- Job: the lower of two guides on which a hand-pushed print head rolls sideways.
- Two linear ball bushings for a 12 mm shaft run on it, 94 mm between centres.
- Datum: the floor of the left seat, a 12 mm bore 4 mm deep with a 6.6 mm hole through its 4 mm floor. The right support, 8 mm thick, starts at 274 mm; it has a 12 mm through bore and an M4 set screw.
- The rod goes in from the right and may not stand out there.
- Worst load: 590 N sideways, shared by both bushings, together with 270 N down at the left bushing and 150 N up at the right one.
- Dry workshop, light oil.
- 400 a year.

Balls bear on small points and would groove soft steel, so the rod is stock hardened shafting, 12 mm, ground and chromed as sold. Only the ends are worked.

It is sawn and faced to 282 mm, which fills the left seat and ends flush with the right support. An M6 thread, 18 mm deep, in the left end takes a screw through the seat's floor, which draws the rod home. The thread lies in the soft core, with 3 mm of steel around it. The right end stays plain for the set screw. Chamfers of 0.5 mm lead the rod into the bushings without pushing out balls.

With the head in mid-span, 295 N at each bushing, 88 mm from the supports, gives 26,000 N·mm sideways. The vertical loads add 11,700 N·mm square to that at the left bushing; together they make 28,500 N·mm, or 168 MPa. That is safe, but the rod is slender and gives visibly under such a pull.

The model, in CadQuery:

```python
"""Lower rod."""

import cadquery as cq

HEAVY = 8
M6 = 6
PITCH = {M6: 1}
SPAN = 270
ROD_SEAT, ROD_THREAD = 4, 18  # an M6 screw draws the rod into the left seat; the rod's other end passes through the right support
ROD_L = ROD_SEAT + SPAN + HEAVY
LOWER_D = 12


def bore(d, depth):
    """A tapped hole up from the origin. A blind thread ends in the tap drill's hole and its point."""
    core, end = (d - PITCH[d]) / 2, depth + 3.5 * PITCH[d]
    return (
        cq.Workplane("XZ")
        .polyline([(0, 0), (d / 2, 0), (d / 2, depth), (core, depth), (core, end), (0, end + core * 0.6)])
        .close()
        .revolve(360, (0, 0, 0), (0, 1, 0))
    )


d = LOWER_D
length = ROD_L
thread = M6
depth = ROD_THREAD

rod = (
    cq.Workplane("XY")
    .circle(d / 2)
    .extrude(length)
    .edges("%CIRCLE")
    .chamfer(0.5)
    .cut(bore(thread, depth))
)

result = rod
```
